A proximity switch at each end of a rail tells a belt-driven carriage to stop. Please design what holds the switch.

The target is a steel finger that slides along the rail. Take its rear face as zero and measure backward from there, and upward from the flat cover strip on the rail.

- Switch: M8 × 1 body, 30 mm long, with two nuts 3 mm thick and 11 mm across flats. Its tip stands 1.2 mm from the finger, its axis 12 mm above the strip, square to the finger's face.
- Fixing: two M4 threads in the rail below the strip, 20 mm apart, 48.2 mm back. The rail ends at 52.2 mm.
- Nothing moves behind the finger's face above the strip. A steel angle of the table's frame is fixed behind the rail, with its face 56.2 mm back; it also reaches forward over the rail, 28 mm above the strip.
- Load: only the switch's 12 g and the pull of its cable, in a linty room.

Yearly need: 600.

A 12 g switch needs position, not strength, so an angle of 2 mm sheet is enough: DC01, laser-cut, bent once and blackened.

The base is 34 × 39 mm and lies on the cover strip, with two 4.5 mm holes for the M4 screws. It runs 3 mm past the back of the rail. That leaves 4.75 mm of steel behind each hole; ending flush would leave 1.75 mm. The table's angle is then still 1 mm away.

The upright stands 16.2 mm behind the finger, about midway along the switch, so a nut fits on each side and sets the 1.2 mm gap. Its 8.3 mm hole lies 12 mm above the base's underside. A nut's corner reaches 6.35 mm from the axis and so stays 1.65 mm above the end of the bend, which is 4 mm up. The upright is 21 mm high in all and leaves metal round the whole nut.

The part in FreeCAD (millimetres):

```python
"""Switch bracket.

Y runs backward and Z up. The finger's rear face lies at y = 7.8, and the top of the cover strip at z = 10.
"""

import math

import FreeCAD as App
import Part
from FreeCAD import Vector

FRONT = Vector(0, -1, 0)
UP = Vector(0, 0, 1)
SIDES = (-1, 1)
CLEARANCE = {3: 3.4, 4: 4.5, 5: 5.5, 6: 6.6, 8: 9, 10: 11}  # ISO 273, medium

GUIDE_T = 18
GUIDE_Y = -16
BEAM_W = 67
BEAM_WALL = 8
BEAM_TOP = 8
BEAM_FRONT = GUIDE_Y + GUIDE_T / 2
BEAM_BACK = BEAM_FRONT + BEAM_W
WALL_YS = (BEAM_FRONT + BEAM_WALL / 2, BEAM_BACK - BEAM_WALL / 2)
LINT_T = 2
SENSOR_Z = 22
SENSOR_HOLE_D = 8.3

# The folded sheet: thickness, inner bend radius, outer box and flange height
t = 2
r = 2
x0, y0, x1, y1 = -17, 24, 17, 63
height = 21
z0 = BEAM_TOP + LINT_T


def fold():
    """The base and the flange of the folded piece."""
    bend_y, bend_z = y0 + r + t, z0 + r + t

    def spot(y, z):
        return Vector(x0, y, z)

    def bend(radius, start, end):
        reach = radius * math.sqrt(0.5)
        return Part.Arc(start, spot(bend_y - reach, bend_z - reach), end).toShape()

    def line(start, end):
        return Part.LineSegment(start, end).toShape()

    base_outer = spot(bend_y, z0)
    base_inner = spot(bend_y, z0 + t)
    wall_outer = spot(y0, bend_z)
    wall_inner = spot(y0 + t, bend_z)
    back_bottom = spot(y1, z0)
    back_top = spot(y1, z0 + t)
    top_outer = spot(y0, z0 + height)
    top_inner = spot(y0 + t, z0 + height)

    section = Part.Wire([
        line(base_outer, back_bottom),
        line(back_bottom, back_top),
        line(back_top, base_inner),
        bend(r, base_inner, wall_inner),
        line(wall_inner, top_inner),
        line(top_inner, top_outer),
        line(top_outer, wall_outer),
        bend(r + t, wall_outer, base_outer),
    ])
    return Part.Face(section).extrude(Vector(x1 - x0, 0, 0))


sensor_screws = [
    Part.makeCylinder(CLEARANCE[4] / 2, t, Vector(s * 10, WALL_YS[1], z0 + t), -UP)
    for s in SIDES
]
sensor_hole = Part.makeCylinder(SENSOR_HOLE_D / 2, t, Vector(0, y0, SENSOR_Z), -FRONT)

bracket = fold()
for hole in sensor_screws + [sensor_hole]:
    bracket = bracket.cut(hole)

result = bracket
Part.show(result)
```
